Shutting a plate reader's flap door is the job: the door weighs about 30 g, its centre of mass lies 13 mm from the hinge axis, and a drawer folds it down by up to 92 degrees. The spring sits on the 2 mm hinge pin, in a gap 8 mm wide along the pin, with walls of the door 2.5 mm below and 3 mm ahead of the axis. With the door shut, it can bear on the fixed front through a 1.6 mm hole, 4.5 mm above the axis in a wall 8.5 to 11 mm behind it, and on the door through a 0.8 mm hole in the gap's outer side wall, 10.2 mm up and 0.7 mm forward; 1,000 are needed a year.

A torsion spring round the pin fits the small gap and turns the door directly. It is bent from 0.5 mm stainless spring wire, with 10.58 turns of 4 mm mean diameter. Its outside, 4.5 mm, clears the wall below by 0.25 mm. Its inside, 3.5 mm, stays clear of the pin as the opening door winds it tighter. 

The rate is 190,000 x 0.5⁴ / (64 x 4 x 10.58) = 4.4 N mm per radian, so a quarter turn adds 6.9 N mm. Lifting the door from flat takes 0.03 x 9.81 x 13 = 3.8 N mm. A spring that meets both holes unstressed does not shut the door, as it gives nothing at shut. There the door's centre of mass lies about 2.5 mm ahead of the axis and pulls it open with 0.03 x 9.81 x 2.5 = 0.7 N mm; such a spring and the weight balance only at about 40 degrees, with 3.0 N mm each. So the free spring has a sixth of a turn less than the fitted one: its door leg stands 60 degrees further back, and fitting it winds in 4.4 x 1.05 = 4.6 N mm. That leaves 4.6 - 0.7 = 3.9 N mm to hold the door shut. With the door open, the wire bends at (4.6 + 6.9) / (π x 0.5³ / 32) = 940 MPa, which hard spring wire stands. Full closing is to be tested.

One leg, 14 mm long, rises at 15 degrees through the hole in the fixed wall. The other runs 10 mm up the door and ends in a 2.5 mm sideways hook, which enters the door's side wall. The model shows the spring free, with this leg leaning back at 45 degrees. The hook goes into the door first; the long leg is then pressed down by 60 degrees, with 4.6 / 14 = 0.3 N at its tip, and led through its hole as the door is fitted.

The model, in CadQuery:

```python
"""Door spring."""

from math import cos, radians, sin
import cadquery as cq

COIL_R = 2
COIL_WIRE = 0.5
COIL_PITCH = 0.55
PRELOAD = 60  # degrees that fitting winds in, to hold the door shut
COIL_WOUND = 10.75 - PRELOAD / 360  # free
FIXED_LEG = 14
FIXED_TILT = 15
DOOR_LEG = 10
DOOR_TILT = 15 - PRELOAD  # free; 15 forward once fitted
HOOK = 2.5
HOOK_R = 1
RIGHT = cq.Vector(1, 0, 0)


def coil_path():
    """Middle line of the door spring about the hinge, from the tip of its fixed leg."""
    back = cq.Vector(0, cos(radians(FIXED_TILT)), sin(radians(FIXED_TILT)))
    up = cq.Vector(0, -sin(radians(DOOR_TILT)), cos(radians(DOOR_TILT)))
    hinge = cq.Plane(origin=(0, 0, 0), xDir=RIGHT.cross(back), normal=RIGHT)
    helix = cq.Wire.makeHelix(COIL_PITCH, COIL_WOUND * COIL_PITCH, COIL_R)
    coil = helix.moved(hinge.location).Edges()[0]
    start, end = coil.startPoint(), coil.endPoint()
    knee = end + up * DOOR_LEG
    return cq.Wire.assembleEdges(
        [
            cq.Edge.makeLine(start + back * FIXED_LEG, start + back * 2),
            cq.Edge.makeSpline([start + back * 2, start], tangents=[-back, coil.tangentAt(0)]),
            coil,
            cq.Edge.makeSpline([end, end + up * 2], tangents=[coil.tangentAt(1), up]),
            cq.Edge.makeLine(end + up * 2, knee - up * HOOK_R),
            cq.Edge.makeTangentArc(knee - up * HOOK_R, up, knee + RIGHT * HOOK_R),
            cq.Edge.makeLine(knee + RIGHT * HOOK_R, knee + RIGHT * HOOK),
        ]
    )


path = coil_path()
tip = path.Edges()[0]
spring = (
    cq.Workplane(cq.Plane(origin=tip.startPoint(), xDir=RIGHT, normal=tip.tangentAt(0)))
    .circle(COIL_WIRE / 2)
    .sweep(path, transition="transformed")
)

result = spring
```
